Datum: centre of the underside; x across, y along, z up; mm.
- Job: middle housing of a micro servo, clamped between two covers. It carries off the motor's heat, 0.6 W when holding.
- Covers: outline 12 x 22.8, corners 0.7, meeting it at z 0 and 13.5.
- Motor: 8 across x, 10 along y, centred at y -5.4, up to z 10.6; glued in from below.
- Gear plate: 10 x 20.8, corners 1.1, underside at z 10.6; glued in from above. It pushes sideways with 20 N.
- Position sensor: 8 round at y 5.4, its back at z 6.3, to be propped there. Its holder is 9.7 round, down to z 7.9, with a 4.2 gap toward each of the two screws at y 9.85. Three pins run down at x 2.6, y 4.1 to 6.7.
- Four 1.2 screws pass at x ±4.45, y ±9.85.
- The bottom cover's stubs rise to z 0.8 against faces at x ±5 and y -1.2, and against two faces at 45°, 4.6 from the sensor's axis, in front of the screws at y 9.85.
- 50,000 a year, -15 to +60 °C.

Heat and a constant section point to extruded 6063 aluminium, and 50,000 a year pays for the die. The pieces are sawn, milled to 13.5 mm, tumbled and anodised.

Everything that runs the full height belongs to one void, so the die needs one mandrel. The 1.4 mm screw ports open into it through 0.9 mm slits, too narrow for a 1.2 mm screw to escape. Closed ports would each need a mandrel of their own, only 1.4 mm thick.

The motor pocket is 0.1 mm larger all round than the can, for a thin glue line. Its sides are 1.9 mm thick. The void widens to 10 mm at y -1.2, which gives the bottom cover its face.

A cutter then makes two steps from above. One is a rebate of 10.1 x 20.9 mm, 2.9 mm deep, for the gear plate. The other cuts two 1 mm ribs down to z 6.3, where the sensor stands on them. The ribs start at x ±3.2, clear of the pins.

The part in OpenSCAD (millimetres):

```openscad
// Middle case.

$fn = 96;

WIDTH = 12;
LENGTH = 22.8;
CORNER = 0.7;
LOWER_JOINT = 3.5;
UPPER_JOINT = 17;
CASE_WALL = 1;
FIT = 0.05;  // a side, at spigots and pockets
BAY_R = WIDTH / 2 - CASE_WALL;
ROOM_R = BAY_R + FIT;
MOTOR_CENTRES = 5.1;
PIN_CENTRES = 5.7;
OUTPUT_Y = 5.4;
PIN_Y = OUTPUT_Y - PIN_CENTRES;
MOTOR_Y = PIN_Y - MOTOR_CENTRES;
DECK_Z = 14.1;
SCREW_X = 4.45;
SCREW_Y = 9.85;
PORT_D = 1.4;
SCREWS = [for (sx = [-1, 1], sy = [-1, 1]) [sx * SCREW_X, sy * SCREW_Y]];
CASE_HEIGHT = UPPER_JOINT - LOWER_JOINT;
SADDLE_Y = -1.2;  // end of the motor's saddles
LEDGE = 4.6;  // screw ports' faces from the output axis
SLIT = 0.9;  // screw ports' openings
REBATE_DEPTH = UPPER_JOINT - DECK_Z;
REBATE_R = 1.1;
JOURNAL_DROP = 1.2;
VOID_R = 0.4;  // corners of the extrusion's void
GLUE_LINE = 0.1;  // room round the motor
// The potentiometer stands on two ribs, which take a push on the horn
PROP_X = 3.2;
PROP_Y = 4.9;
PROP_THICK = 1;
PROP_CUTTER = 2;
MOTOR_D = 10;
MOTOR_FLATS = 8;
POT_HEIGHT = 3;
POT_Z = DECK_Z - JOURNAL_DROP - GLUE_LINE;
PROP_Z = POT_Z - POT_HEIGHT;
EPS = 0.01;


module rounded_rectangle(width, length, r) {
    offset(r = r)
        square([width - 2 * r, length - 2 * r], center = true);
}


module motor_section(grow = 0) {
    intersection() {
        circle(MOTOR_D / 2 + grow);
        square([MOTOR_FLATS + 2 * grow, 2 * MOTOR_D], center = true);
    }
}


// At a case screw, with its x axis pointing at the nearer end's centre.
module screw_port(x, y) {
    centre = y > 0 ? OUTPUT_Y : MOTOR_Y;
    translate([x, y])
        rotate(atan2(centre - y, -x))
            children();
}


// The extrusion's one void: motor pocket, sensor bay with its two ribs, and four open screw ports.
module case_void() {
    bay_length = LENGTH / 2 - CASE_WALL - SADDLE_Y;
    difference() {
        translate([0, SADDLE_Y + bay_length / 2])
            rounded_rectangle(2 * BAY_R, bay_length, VOID_R);
        for (p = SCREWS)
            if (p.y > 0)
                screw_port(p.x, p.y)
                    translate([norm([p.x, p.y - OUTPUT_Y]) - LEDGE - BAY_R, -BAY_R])
                        square([BAY_R, 2 * BAY_R]);
        for (side = [-1, 1])
            translate([side * BAY_R, PROP_Y])
                rounded_rectangle(2 * (BAY_R - PROP_X), PROP_THICK, VOID_R);
    }
    translate([0, MOTOR_Y]) {
        motor_section(GLUE_LINE);
        translate([-MOTOR_FLATS / 2 - GLUE_LINE, 0])
            square([MOTOR_FLATS + 2 * GLUE_LINE, MOTOR_D / 2]);
    }
    for (p = SCREWS)
        screw_port(p.x, p.y) {
            circle(PORT_D / 2);
            translate([0, -SLIT / 2])
                square([2 * CASE_WALL, SLIT]);
        }
}


module case_outline(length = LENGTH) {
    rounded_rectangle(WIDTH, length, CORNER);
}


difference() {
    linear_extrude(CASE_HEIGHT)
        difference() {
            case_outline();
            case_void();
        }
    // Rebate for the gear deck
    translate([0, 0, CASE_HEIGHT - REBATE_DEPTH])
        linear_extrude(REBATE_DEPTH + EPS)
            rounded_rectangle(2 * ROOM_R, 2 * (OUTPUT_Y + ROOM_R), REBATE_R);
    // The two ribs, cut down to the potentiometer's back
    for (side = [-1, 1])
        translate([side * (ROOM_R - PROP_CUTTER / 2), PROP_Y, PROP_Z - LOWER_JOINT])
            linear_extrude(DECK_Z - PROP_Z + EPS)
                hull()
                    for (end = [-1, 1])
                        translate([0, end * PROP_THICK / 2])
                            circle(d = PROP_CUTTER);
}
```
